- The output face of a robot's last axis, to which tools are bolted, directly or on an extension.
- Datum: wrist centre, z along the tool axis. Drive hub face at z 71, tool face at z 80.
- Hub: 40 mm across, 8 mm centre bore, six M3 screws on a 15 mm circle that come from behind and stand out 3 mm.
- Tool side to ISO 9409-1-31.5-4-M5: 40 mm pilot, 20 mm recess, four M5 on 31.5 mm, one 5 mm pin hole midway between two of them.
- The drive's grease is topped up through the centre.
- Worst loads: 16 N·m of twist, 37 N·m of bending.
- Tools are changed often by hirers. 1,000 a year, indoors.

Only 9 mm lies between hub and tool, and the recess takes 5 of them. The M3 screws are left with a 4 mm floor and grip 3 mm of thread. That settles the material: C45 steel holds them at full tension, and aluminium threads so short would be close to stripping. Steel also stands up to tools being changed often.

The 16 N·m needs 16 / 0.0075 = 2.1 kN of grip at the screw circle. Six M3 at 3.8 kN and a friction of 0.12 give 2.7 kN. Bending adds at most 2 × 37 / (6 × 0.0075) = 1.6 kN to one screw's side, below its tension.

I turn pilot and recess in one chucking, so that they run true to each other. A 7.97 mm spigot centres the flange in the hub. The M5 threads go right through the 9 mm. A small M3 thread in the middle of the recess takes a plug for the grease port. The flange is blackened, which hardly changes the fits.

CAD program (FreeCAD, mm):

```python
"""Tool flange."""

import math
import FreeCAD as App
import Part
from FreeCAD import Vector

UP = Vector(0, 0, 1)
DOWN = Vector(0, 0, -1)
SLIP = 0.03
PITCH = {3: 0.5, 5: 0.8}


def spaced(count, first=0):
    return tuple(first + 360 * k / count for k in range(count))


def circle_of(d, angles, z=0):
    return [Vector(d / 2 * math.cos(math.radians(a)), d / 2 * math.sin(math.radians(a)), z) for a in angles]


FLANGE_X = 80
J6_LENGTH = 14
J6_HUB_BORE = 8
J6_FACE = 57
FLANGE_D, FLANGE_RECESS, FLANGE_PCD = 40, 20, 31.5
FLANGE_BACK = J6_FACE + J6_LENGTH


def turn(profile):
    """Revolves a profile of (radius, height) about the z axis."""
    corners = [Vector(x, 0, z) for x, z in profile]
    face = Part.Face(Part.makePolygon(corners + corners[:1]))
    return face.revolve(Vector(0, 0, 0), UP, 360)


def tap(points, axis, size, through):
    """Threads that run right through a wall. The axis points to the screw heads."""
    return [Part.makeCylinder(size / 2, through + 2 * PITCH[size], p, axis * -1) for p in points]


def ream(points, d, deep):
    """H7 holes for the dowels."""
    r = d / 2
    hole = turn([(0, 0), (r + 0.3, 0), (r, -0.3), (r, -deep), (r - 0.1, -deep), (r - 0.1, -deep - 1), (0, -deep - 1 - 0.36 * r)])
    return [hole.translated(p) for p in points]


def tool_flange_profile():
    """The turned profile, with a lead-in on every outer corner."""
    end = FLANGE_BACK - 2
    floor = FLANGE_X - 5
    spigot_r = (J6_HUB_BORE - SLIP) / 2
    flange_r = (FLANGE_D - SLIP) / 2
    recess_r = FLANGE_RECESS / 2
    lead = 0.3
    return [
        (0, end),
        (spigot_r - lead, end),
        (spigot_r, end + lead),
        (spigot_r, FLANGE_BACK),
        (flange_r - lead, FLANGE_BACK),
        (flange_r, FLANGE_BACK + lead),
        (flange_r, FLANGE_X - lead),
        (flange_r - lead, FLANGE_X),
        (recess_r + lead, FLANGE_X),
        (recess_r, FLANGE_X - lead),
        (recess_r, floor),
        (0, floor),
    ]


extension_screws = tap(circle_of(FLANGE_PCD, (0, 90, 180, 270), FLANGE_X), UP, 5, FLANGE_X - FLANGE_BACK)
grease_screw = tap([Vector(0, 0, FLANGE_X - 5)], UP, 3, 6)  # shuts J6's grease port, in the floor of the recess
output_screws = tap(circle_of(15, spaced(6), FLANGE_BACK), DOWN, 3, 4)  # from inside the cup into the link
flange_dowel = ream(circle_of(FLANGE_PCD, (315,), FLANGE_X), 5, 5)

part = turn(tool_flange_profile())
part = part.cut(extension_screws + grease_screw + output_screws + flange_dowel)

result = part.removeSplitter()
Part.show(result)
```
